- Job: gives a lift unit's locating pin a 12 H7 hole in the underside of a conveyor pallet, and ties the pallet's plastic frame to its steel plate.
- Datum: the lower end, which rests on the lift unit.
- Steel plate: underside 10 mm above the datum, 4.8 to 5.2 mm thick, hole 15.982 to 16.000 mm. Nothing may stand above the plate.
- Plastic frame: fills the 10 mm below the plate. Its seat is 19.8 mm across when dry, about 19.9 mm in service, with a bead 0.2 mm high between 3 and 7 mm above the datum.
- Pins enter from below at every station, slightly off centre.
- When the pallet is stopped, the frame pushes sideways with up to 755 N, and pries the piece down out of the plate with about 620 N.
- Dry indoor air, a film of oil allowed. 16,000 a year.

Pins rub the bore at every station, so I choose 100Cr6, turned from bar, hardened, and ground where it fits.

The 20 mm body is 10 mm long, and its shoulder sets the height against the plate. The neck is 16.03 mm, 0.024 to 0.052 mm tight in the hole, and 4.8 mm long, so it stays flush even in the thinnest plate. A relief of 0.6 mm at the shoulder lets the grinding wheel run out.

Pressing squeezes the neck, so only the lower 7.5 mm of the bore is held at 12.01 mm; above that it opens to 12.2 mm. A 1 mm chamfer leads the pin in.

Two ridges, each 3 mm wide, grip the plastic, and the waist between them, down to 17 mm, leaves room for the bead. Bending at the relief is at most 755 × 10 / 233 mm³ = 32 MPa. At the loosest fit the neck holds an estimated 1,250 N against the 620 N pull.

The model, in CadQuery:

```python
"""Bushing."""

import cadquery as cq

RUNNER_H = 10
PLATE_Z = 20
PLATE_T = 5
BREAK = 0.3  # broken edges
BORE = 12.01  # the middle of ISO 286 12 H7, for the lift unit's round and diamond pins
BORE_L, BORE_LEAD, BORE_FREE = 7.5, 1, 12.2  # wider toward the neck, where the press fit closes it
NECK_D = 16.03  # 16 +0.024/+0.034, pressed in degreased
NECK_L = PLATE_T - 0.2  # flush in the thinnest sheet
NECK_LEAD, NECK_BREAK = 0.4, 0.15  # the cone that starts the neck in the plate
PRESS_LEAD = 0.8  # length of the cone that starts the upper ridge in the plastic seat
BODY_D, BODY_L = 20, PLATE_Z - RUNNER_H
BUSH_L = BODY_L + NECK_L
WAIST_D, WAIST_W, RIDGE_W = 17, 2, 3
RELIEF_D, RELIEF_W = 15.6, 0.6  # run-out for the grinding wheel


def span(u0, u1, v0, v1):
    """The corners of a rectangle between two pairs of limits."""
    return [(u0, v0), (u1, v0), (u1, v1), (u0, v1)]


bore, free, neck, body, waist, relief = BORE / 2, BORE_FREE / 2, NECK_D / 2, BODY_D / 2, WAIST_D / 2, RELIEF_D / 2
bushing = (
    cq.Workplane("XZ")
    .polyline([(bore + BORE_LEAD, 0), (body - BREAK, 0), (body, BREAK), (body, BODY_L - PRESS_LEAD), (body - BREAK, BODY_L),
               (neck, BODY_L), (neck, BUSH_L - NECK_LEAD), (neck - NECK_BREAK, BUSH_L),
               (free + NECK_BREAK, BUSH_L), (free, BUSH_L - NECK_BREAK), (free, BORE_L + BREAK),
               (bore, BORE_L), (bore, BORE_LEAD)])
    .close()
    .revolve(360, (0, 0, 0), (0, 1, 0))
)
grooves = (  # the waist between the ridges, and the neck's relief
    cq.Workplane("XZ")
    .polyline([(body, RIDGE_W), (body, BODY_L - RIDGE_W), (waist, (BODY_L + WAIST_W) / 2), (waist, (BODY_L - WAIST_W) / 2)])
    .close()
    .polyline(span(relief, neck, BODY_L, BODY_L + RELIEF_W))
    .close()
    .revolve(360, (0, 0, 0), (0, 1, 0))
)

result = bushing.cut(grooves)
```
